This lower deck of a floor-standing air dryer carries a 10.8 kg refrigerant compressor, a 3.6 kg condenser and a 2.1 kg fan indoors, between two sheet-metal end panels; 1,000 are needed a year. With x and y from the deck's centre and z from the floor, its top is at z 85; the end panels' faces stand at y ±319 and their inner lips at x ±239, with M5 clearance holes at y ±205 and ±240, z 70; the compressor takes M6 bolts at x −125 and 65, y −185 and −35, the condenser M5 at x ±188, y 222 and 300, two pipe posts M5 at (−168, −205) and (−194, −100), and an earth terminal M5 at (170, −232.5). Removable side panels, with their inner skin at x ±259, must be located at the bottom by slots 9 mm long in y and 6.5 mm wide, at x ±250, y ±170, in flanges whose underside is at z 55.

The deck has to hold 16.5 kg between thin lips and also locate the side panels. I make it from one 2 mm steel sheet, punched, bent and powder coated. The coating would insulate the earth terminal, so its hole and a 12 mm circle round it are masked on both faces first. The stud is then pressed into bare steel, and a ring terminal 9.5 mm wide lies wholly on it. Bare steel would rust, so lacquer goes on the underside once the stud is in, and round the terminal once it is tight.

It is a tray of 478 × 630 mm with 28 mm rims on all four sides. Even if only the front and rear rims carried the load at mid-span, they would see 162 × 478 / 4 / 523 = 37 MPa. The rims stop 4 mm short of the corners, so nothing needs welding.

Holes of 6.4 and 8.7 mm take pressed-in M5 and M6 nuts, since a spanner can't reach behind the rims once the cabinet is closed.

Over the middle 430 mm, each side rim runs on down and turns outward as a lip. Its top is at z 54, 1 mm under the side panel's flange, and it ends 1 mm short of the skin. Two 5 mm holes in each lip take pressed-in studs, which enter the slots.

The model, in CadQuery:

```python
"""Base."""

import cadquery as cq

WIDTH, DEPTH = 520, 640
SKIN, PLATE = 1, 2  # panels; base, shelf and brackets
END = 65
RETURN = 20
LEG = 55
INNER_Y, LIP_X = DEPTH / 2 - END, WIDTH / 2 - RETURN
LEDGE = 45
PEG = (250, 170)
BASE_Z, TRAY_RIM, TRAY_X, TRAY_Y, FRAME_Y = 85, 30, LIP_X - SKIN, 315, (240, 205)
BASE_LIP, BASE_LIP_Z = (258, 430), LEG - 1  # reach, length and top of the lip over which a side panel hangs
CLINCH = {3: (4.2, 6.3, 1.5), 5: (6.4, 8.7, 2), 6: (8.7, 11, 4)}  # self-clinching nuts: shank, body, height
EARTH_X, EARTH_Y = 170, INNER_Y - LEDGE / 2
COIL_X = 175
COIL_FOOT_Y = (222, 300)
SHROUD_SCREW = (COIL_X + 13, 110)
POT_AT = (-30, -110)
POT_FOOT = (95, 75)
LAP = 10
DRIER_D = 24
DRIER_L = 110
DRIER_Y = -45
LANE_X = -215
DRIER_CLIP = (DRIER_D, 2, 21)  # bore, wall with lining, reach to the screw
TIE_REACH = 13
LOOP_R = 30
CAPILLARY_LEAD = 60
LOOP_Y = DRIER_Y - DRIER_L + LAP - CAPILLARY_LEAD
SIDES = (1, -1)


def four(x, y):
    return [(a * x, b * y) for b in SIDES for a in SIDES]


def channel(width, rim, t, length):
    """A web whose outer face lies at BASE_Z, with a flange down at each end of its width."""
    floor = cq.Workplane("XY", origin=(0, 0, BASE_Z - rim))
    outer = floor.box(width, length, rim, centered=(True, True, False)).edges("|Y and >Z").fillet(2 * t)
    inner = floor.box(width - 2 * t, length, rim - t, centered=(True, True, False)).edges("|Y and >Z").fillet(t)
    return outer.cut(inner)


rim = BASE_Z - LEG - PLATE

# Tray: two crossed channels, open at the corners
base = channel(2 * TRAY_X, rim, PLATE, 2 * TRAY_Y - 4 * PLATE).union(
    channel(2 * TRAY_Y, rim, PLATE, 2 * TRAY_X - 4 * PLATE).rotate((0, 0, 0), (0, 0, 1), 90)
)

# Lips for the side panels
lip = (
    cq.Workplane("XZ")
    .polyline([
        (TRAY_X - PLATE, LEG + 10),
        (TRAY_X - PLATE, BASE_LIP_Z - PLATE),
        (BASE_LIP[0], BASE_LIP_Z - PLATE),
        (BASE_LIP[0], BASE_LIP_Z),
        (TRAY_X, BASE_LIP_Z),
        (TRAY_X, LEG + 10),
    ])
    .close()
    .extrude(BASE_LIP[1] / 2, both=True)
    .edges("|Y and <X and <Z")
    .fillet(2 * PLATE)
    .edges(cq.selectors.NearestToPointSelector((TRAY_X, 0, BASE_LIP_Z)))
    .fillet(PLATE)
)
base = base.union(lip).union(lip.mirror("YZ"))

# Nuts for the frame screws, through both side flanges
frame_screws = [(s * y, BASE_Z - TRAY_RIM / 2) for s in SIDES for y in FRAME_Y]
base = (
    base.copyWorkplane(cq.Workplane("YZ", origin=(TRAY_X, 0, 0)))
    .pushPoints(frame_screws)
    .hole(CLINCH[5][0], 2 * TRAY_X)
)

# Nuts and earth stud in the web
web = cq.Workplane("XY", origin=(0, 0, BASE_Z))
condenser = [(s * SHROUD_SCREW[0], y) for y in COIL_FOOT_Y for s in SIDES]
capillary = (LANE_X + 2 * LOOP_R - TIE_REACH, LOOP_Y)
drier = (LANE_X + DRIER_CLIP[2], DRIER_Y - DRIER_L / 2)
pot_bolts = [(POT_AT[0] + x, POT_AT[1] + y) for x, y in four(*POT_FOOT)]
base = base.copyWorkplane(web).pushPoints([*condenser, capillary, drier]).hole(CLINCH[5][0], PLATE)
base = base.copyWorkplane(web).pushPoints(pot_bolts).hole(CLINCH[6][0], PLATE)
base = base.copyWorkplane(web).pushPoints([(EARTH_X, -EARTH_Y)]).hole(5, PLATE)  # masked 12 mm wide on both faces before coating

# Pegs in the lips
base = (
    base.copyWorkplane(cq.Workplane("XY", origin=(0, 0, BASE_LIP_Z)))
    .pushPoints(four(*PEG))
    .hole(5, PLATE)
)

result = base
```
